- Keeps rain out of an electrical connector where a drone's wing meets its centre section.
- Datum: the middle of the connector's window in the fixed root rib.
- The windows in both ribs are 58 × 13.6 mm with 2 mm corners. The connector passes through them and must stay free.
- With the wing latched, the flat faces of the ribs are 1.6 mm apart. A metal stop sets this gap, and the seal must not hold it open. Outward, the latch has 0.45 mm of play.
- The wing tapers: 32.5 mm aft of the datum, its outer surface is only 10.6 mm above and 11 mm below. Nothing may show outside it.
- The wing is fitted and removed several times a day, at -10 to 60 °C.
- 300 a year.

A latch pushed home by hand allows little squeezing force, so the seal has to be soft. I take closed-cell foam, 2.4 mm thick. The 1.6 mm gap presses it together by a third, which closes small unevenness in both faces. But the stop only keeps the ribs from coming closer, and the foam pushes them apart. As drawn, it can push the wing out through the latch's 0.45 mm of play and hold the gap open at 2.05 mm, where the foam is squeezed by only 15%. Before it is made, the slot in which the latch's 1.5 mm plate slides must be narrowed from 1.9 to 1.6 mm, and the groove in the latch's pin from 2 to 1.7 mm, both about their present middles. The plate then still drops into the groove when the wing is pushed home, and 0.15 mm of play is left. The foam can still open the gap by that much, to 1.75 mm, where it is squeezed by 27%.

The inside matches the window, 58 × 13.6 mm, so no foam hangs in the connector's way. The band is 3.5 mm wide all round, which makes the outside 65 × 20.6 mm. That is 10.3 mm from the middle to the upper edge, just inside the wing's surface at the narrow rear end. A much wider band would show there.

The outer corners have a radius of 5.5 mm, so the band keeps its width round them. It is a flat ring, cut by laser from sheet without a die. The foam must be free of chlorine, such as pure EPDM, because neoprene gives off hydrogen chloride under the laser. The ring is glued to the fixed rib only, so it stays there when the wing comes off.

CAD program (FreeCAD, mm):

```python
"""Root gasket. Closed-cell foam round the connectors, between the root ribs."""

import FreeCAD as App
import Part
from FreeCAD import Vector

PLUG_WINDOW = (58, 13.6)
GASKET, GASKET_WIDTH = 2.4, 3.5  # 3/32 inch sheet, squeezed by a third in the joint's gap


def oblong(width, length, radius, height):
    box = Part.makeBox(width, length, height, Vector(-width / 2, -length / 2, 0))
    corners = [e for e in box.Edges if abs(e.Vertexes[0].Z - e.Vertexes[-1].Z) > height / 2]
    return box.makeFillet(radius, corners)


gasket = oblong(*(size + 2 * GASKET_WIDTH for size in PLUG_WINDOW), 2 + GASKET_WIDTH, GASKET)
gasket = gasket.cut(oblong(*PLUG_WINDOW, 2, GASKET))

result = gasket
Part.show(result)
```
